If someone pumps a dispenser with its spout arm removed, a 5 mm alumina ball must close against this seat so that nothing squirts out. The seat goes into the open end of the outlet valve, in a pocket 7.8 mm wide and 3 mm deep, and may not stand out of it, because the arm butts there; with the arm on, a blade of 1 x 2.8 mm reaches in along the axis and holds the ball's centre 2 mm inside the pocket's floor, and with it off a weak spring moves the ball about 1.3 mm outward. Pressure can reach 1 bar behind the closed ball, doses of 10 mL in 2 s pass when it is open, the liquids are water, ethanol and bleach, and it is autoclaved at 121 °C; 20,000 a year.

The seat has to pass the blade and still stop the ball. Its bore is 3.4 mm. The blade's corners span 3 mm, and about 6 mm² stays open beside it for the liquid.

A 90° cone, 1.1 mm deep, leads into the bore. A 5 mm ball touches such a cone on a 3.5 mm circle, so a bore wider than that would leave the ball on a sharp edge. Pump pressure then helps the spring to hold the ball shut.

That pressure also tries to push the seat out: 1 bar on the 7.8 mm pocket is about 5 N. The ring is 8 mm wide, 0.2 mm tight, and has a barb of 8.3 mm. The barb slopes on the side that enters first and is square behind, so it goes in easily and bites against coming out.

It is moulded in PFA, which bears the liquids and the heat. The mould parts on the barb, and one core forms the whole cone without a seam.

CAD program (CadQuery, mm):

```python
"""Safety seat. The safety ball closes on its cone when the arm is off."""

import cadquery as cq

PRESS, RING = 0.2, 0.15  # fluoropolymer joints: interference on the diameter, and height of a barb
INSERT_D = 7.8
INSERT_L = 3
SAFETY_BORE = 3.4
SAFETY_CONE = 1.1
SAFETY_RING_Z = 1.4


r, bore_r = (INSERT_D + PRESS) / 2, SAFETY_BORE / 2
seat = (
    cq.Workplane("XZ")
    .polyline([
        (bore_r + SAFETY_CONE, 0),
        (r - 0.2, 0),
        (r + RING, SAFETY_RING_Z - 0.3),
        (r + RING, SAFETY_RING_Z),
        (r, SAFETY_RING_Z),
        (r, INSERT_L),
        (bore_r, INSERT_L),
        (bore_r, SAFETY_CONE),
    ])
    .close()
    .revolve(360, (0, 0, 0), (0, 1, 0))
)

result = seat
```
